The slide-out battery of a delivery robot needs an outer face that closes the gap in the white side panel and serves as its handle. Taking the middle of the pack's end wall as datum, with z up, the wall has 4.5 mm holes at x = ±100, z = 0 and a lock head at (42, 7), 20 mm across and 25 mm long; the panel's skin stands about 25 mm outside the wall and leans in 2°, its opening is 360 mm wide at the top edge, z = 25, and widens downward by 32° a side, and the body's lower edge lies at z = −24 out to x = ±152 and rises to 13 at ±232. Fingers can come from below only beyond x = ±155, where the belly pan ends, and pull with about 150 N in all; sun, hosing and knocks are daily, and 300 a year are made.

It must match the panel in colour and curve, so it is moulded in ASA like any sunlit skin, with a 3.5 mm wall that follows the same lean. A gap of about 3 mm to the panel lets the pack float onto its socket without rubbing the panel.

Two bosses, 9 mm across with 3.5 mm pilots, reach back to the wall and take thread-forming screws from inside the pack, so nobody can unscrew the hatch from outside. The price is that the pack must be opened to change a broken one.

The lock's head passes a 21 mm hole and ends flush, so it offers nothing to lever on. The sprue stands in that hole's place and is drilled out.

The lower lip is cut back from x = 158 to the hatch's tip near 195 at each end, so fingers hook in behind the face. They pull well outside the screws, and a rib from each grip toward its boss carries the pull there.

CAD program (build123d, mm):

```python
"""Battery hatch. The pack's fascia, with a finger grip under each end.
The origin is the robot's: the middle of the pack's end wall lies at (0, -262, 272), z is up, and the outside faces -y."""

import functools
import math
from build123d import *

BASE = (Align.CENTER, Align.CENTER, Align.MIN)
BOTH = (1, -1)
RIGHT = (0, -1, 0)
DECK_Z = 300
BAY_Z = 247
WALL, DRAFT, FINE_DRAFT, GAP = 3.5, 1, 0.6, 0.5
SKIRT_Z, TOP_Z, BODY_Y, SIDE_LEAN = 285, 650, 287, 2
TOP_R = 40
SKIRT_R = 15
SEAM_X = {1: 339, -1: 335}
SEAM_LEAN = {1: 6, -1: 0}
OPEN_Y = 231
LIP_Y = 271
HATCH_TOP, HATCH_HALF, HATCH_SLANT, HATCH_GAP, APRON = 297, 180, 32, 2.5, ((232, SKIRT_Z), (152, 248))
LOCK, KEYHOLE_D = (42, 279), 21  # the lock's head stands flush in it
HATCH_GRIP, HATCH_RIB_Z = ((158, 198), 6), 286  # from and to, and how far the lip is cut back
BOSS_D, PILOT_D = 9, 3.5  # ST4.2 thread-forming screws
PACK_Y = (-262, 215)
HATCH_BOSSES = [(x, 272) for x in (-100, 100)]


def tan(angle):
    return math.tan(math.radians(angle))


def on(point, outward):
    """A place whose z points out of a face."""
    return Location(Plane(point, z_dir=outward))


def at_y(y):
    """The plane at y, drawn in x and z; it extrudes toward -y."""
    return Plane.XZ.offset(-y)


def face_plane(point, normal, inset):
    return Plane(Vector(point) - Vector(normal).normalized() * inset, z_dir=normal)


def seam(way, gap, draft=0):
    """The joint between the side panels and the front (1) or rear (-1) cap."""
    return Plane((way * (SEAM_X[way] + gap), -BODY_Y, SKIRT_Z), z_dir=(way, -tan(draft), tan(SEAM_LEAN[way])))


def posts(spots, outward, length, outside, bore):
    """Hollow posts with draft that stand on the given points and grow toward the skin."""
    with BuildPart() as tubes:
        with Locations(*(on(p, outward) for p in spots)):
            Cone(outside / 2, outside / 2 + length * tan(FINE_DRAFT), length, align=BASE)
            Cone(bore / 2, bore / 2 - length * tan(FINE_DRAFT), length, align=BASE, mode=Mode.SUBTRACT)
    return tubes.part


@functools.cache
def side_body(inset):
    """The white body's right flank as a solid, inset from the skin."""
    half = [APRON[1], APRON[0], (380, SKIRT_Z), (380, TOP_Z)]
    with BuildPart() as flank:
        with BuildSketch(at_y(-200)) as outline:
            Polygon(*half, *((-x, z) for x, z in reversed(half)), align=None)
            fillet([v for v in outline.vertices() if abs(v.X) < 300], 40)
            if inset:
                offset(amount=-inset, kind=Kind.INTERSECTION)
        extrude(amount=100, dir=RIGHT)
        split(bisect_by=face_plane((0, -BODY_Y, SKIRT_Z), (0, -1, tan(SIDE_LEAN)), inset), keep=Keep.BOTTOM)
        fillet(flank.faces().sort_by(Axis.Y)[0].edges().sort_by(Axis.Z)[-1], TOP_R - inset)
        fillet([e for e in flank.faces().sort_by(Axis.Y)[0].edges() if e.center().Z < DECK_Z + 10], SKIRT_R - inset)
    return flank.part


def side_behind():
    """All that lies inboard of a side panel's edges."""
    with BuildPart() as behind:
        with BuildSketch(Plane.YZ):
            Polygon((-OPEN_Y, 750), (-OPEN_Y, 500), (-LIP_Y, 400), (-LIP_Y, 150), (-100, 150), (-100, 750), align=None)
        extrude(amount=450, both=True)
    return behind.part


@functools.cache
def side_shell():
    with BuildPart() as shell:
        add(side_body(0))
        add(side_body(WALL), mode=Mode.SUBTRACT)
        for way in BOTH:
            split(bisect_by=seam(way, -GAP, FINE_DRAFT), keep=Keep.BOTTOM)
        add(side_behind(), mode=Mode.SUBTRACT)
    return shell.part


def hatch_prism(inset):
    top, half = HATCH_TOP - inset, HATCH_HALF - inset / 2
    with BuildPart() as prism:
        with BuildSketch(at_y(5 - LIP_Y)) as outline:
            Polygon((-half - 60 * tan(HATCH_SLANT), top - 60), (half + 60 * tan(HATCH_SLANT), top - 60), (half, top), (-half, top), align=None)
            fillet(outline.vertices().group_by(Axis.Y)[-1], 8 - inset)
        extrude(amount=25, dir=RIGHT, taper=DRAFT if inset else -DRAFT)
    return prism.part


def side_posts(spots, y):
    with BuildPart() as bosses:
        add(posts([(x, -y, z) for x, z in spots], RIGHT, BODY_Y - y, BOSS_D, PILOT_D))
        add(side_body(WALL - 1), mode=Mode.INTERSECT)
    return bosses.part


def hatch_grips():
    """Beyond each end of the belly pan, fingers hook in behind the hatch from below."""
    (start, end), depth = HATCH_GRIP
    with BuildPart() as grips:
        with BuildSketch(Plane.XY.offset(BAY_Z - 5)):
            with Locations(*((s * (start + end) / 2, 2 - LIP_Y) for s in BOTH)):
                Trapezoid(end - start + 2 * depth, 2 * depth + 4, 65, rotation=180)
        extrude(amount=HATCH_RIB_Z - WALL - BAY_Z + 5)
    return grips.part


def battery_hatch_as_moulded():
    with BuildPart() as rib:
        with BuildSketch(at_y(-LIP_Y)):
            with Locations(*((s * (HATCH_HALF + HATCH_BOSSES[1][0] - 20) / 2, HATCH_RIB_Z) for s in BOTH)):
                Rectangle(HATCH_HALF - HATCH_BOSSES[1][0] + 20, WALL / 2)
        extrude(amount=BODY_Y - LIP_Y, dir=RIGHT, taper=-FINE_DRAFT)
        add(side_body(WALL - 1), mode=Mode.INTERSECT)
    with BuildPart() as hatch:
        add(side_shell())
        add(hatch_prism(HATCH_GAP), mode=Mode.INTERSECT)
        add(hatch_grips(), mode=Mode.SUBTRACT)
        add(rib.part)  # carries the pull to the screws
        add(side_posts(HATCH_BOSSES, -PACK_Y[0]))
    return hatch.part


with BuildPart() as hatch:
    add(battery_hatch_as_moulded())
    with Locations(on((LOCK[0], -BODY_Y, LOCK[1]), RIGHT)):
        Hole(KEYHOLE_D / 2, 8)

result = hatch.part
```
